This is the left wall of a drawer cabinet, including the frame beside the drawers. Measure from its outer front corner, halfway up: inward, back, and up or down.

- Height 630 mm. Floor and roof have rails 43 mm high across the front, and 40 mm flanges that lie on the wall's inner face.
- The back sheet lies at 539 mm depth and is welded through holes 11 mm inward.
- Drawer fronts, flush with the cabinet, begin 38.5 mm inward; the gap should look narrow.
- M6 bolts pass at 20 and 520 mm depth, 293.5 mm up and down.
- Slide supports are welded flat to the inside at 36 to 108 and 452 to 524 mm depth.
- Safety bars slide up and down behind the frame. Their front face is at 24.6 mm depth, and they reach from 3 to 47 mm inward. They need a front guide, which also takes 200 N when someone pulls a blocked drawer.
- 2,000 a year.

Wall, visible frame and bar guide can all come from one sheet, which saves a separate stile and its welds. I use 1 mm steel, laser-cut and folded on a press brake, then powder coated after welding.

The front edge is folded into a stile 37 mm wide, which leaves a gap of 1.5 mm to the drawer fronts. It turns back 24 mm and ends in a 12 mm lip. The lip's rear face is the bars' front guide, with 0.6 mm of play, and the 200 N press on it close to its fold, where it bends least.

The folds are only 544 mm high, so they fit between the rails, while the flat wall runs the full 630 mm past floor and roof for spot welding. A 20 mm flange at the rear takes the back's plug welds.

Four holes of 7.5 mm give the M6 bolts 0.75 mm all round, for the errors that folding and welding add up.

CAD program (FreeCAD, mm):

```python
"""Left side. Origin halfway up the outer front corner. The front edge is folded into the stile."""

import FreeCAD as App
import Part
from FreeCAD import Vector

THIN = 1.0
LAP = 20
CAB_H = 630
DEPTH = 540
RAIL, STILE = 43, 37
OPEN_H = CAB_H - 2 * RAIL
STILE_D, STILE_LIP = 24, 12
POST_D = 40
BOLT_HOLE = 7.5
BOLT_Z = (CAB_H - RAIL) / 2  # above and below the cabinet's middle

t = THIN
BOTTOM = -OPEN_H / 2


def line(x1, y1, x2, y2):
    return Part.makeLine(Vector(x1, y1, BOTTOM), Vector(x2, y2, BOTTOM))


def bend(x, y, radius, start):
    """Quarter circle about (x, y), counterclockwise from the start angle."""
    return Part.makeCircle(radius, Vector(x, y, BOTTOM), Vector(0, 0, 1), start, start + 90)


profile = Part.Wire([
    # outer face, from the stile's lip to the back lap
    line(STILE - STILE_LIP, STILE_D, STILE - 2 * t, STILE_D),
    bend(STILE - 2 * t, STILE_D - 2 * t, 2 * t, 0),
    line(STILE, STILE_D - 2 * t, STILE, 2 * t),
    bend(STILE - 2 * t, 2 * t, 2 * t, 270),
    line(STILE - 2 * t, 0, 2 * t, 0),
    bend(2 * t, 2 * t, 2 * t, 180),
    line(0, 2 * t, 0, DEPTH - 3 * t),
    bend(2 * t, DEPTH - 3 * t, 2 * t, 90),
    line(2 * t, DEPTH - t, LAP, DEPTH - t),
    line(LAP, DEPTH - t, LAP, DEPTH - 2 * t),
    # inner face, back to the lip
    line(LAP, DEPTH - 2 * t, 2 * t, DEPTH - 2 * t),
    bend(2 * t, DEPTH - 3 * t, t, 90),
    line(t, DEPTH - 3 * t, t, 2 * t),
    bend(2 * t, 2 * t, t, 180),
    line(2 * t, t, STILE - 2 * t, t),
    bend(STILE - 2 * t, 2 * t, t, 270),
    line(STILE - t, 2 * t, STILE - t, STILE_D - 2 * t),
    bend(STILE - 2 * t, STILE_D - 2 * t, t, 0),
    line(STILE - 2 * t, STILE_D - t, STILE - STILE_LIP, STILE_D - t),
    line(STILE - STILE_LIP, STILE_D - t, STILE - STILE_LIP, STILE_D),
])
side = Part.Face(profile).extrude(Vector(0, 0, OPEN_H))
sheet = Part.makeBox(t, DEPTH - 5 * t, CAB_H, Vector(0, 2 * t, -CAB_H / 2))
bolt_holes = [
    Part.makeCylinder(BOLT_HOLE / 2, t, Vector(0, y, z), Vector(1, 0, 0))
    for y in (POST_D / 2, DEPTH - POST_D / 2)
    for z in (-BOLT_Z, BOLT_Z)
]

result = side.fuse(sheet).cut(bolt_holes).removeSplitter()
Part.show(result)
```
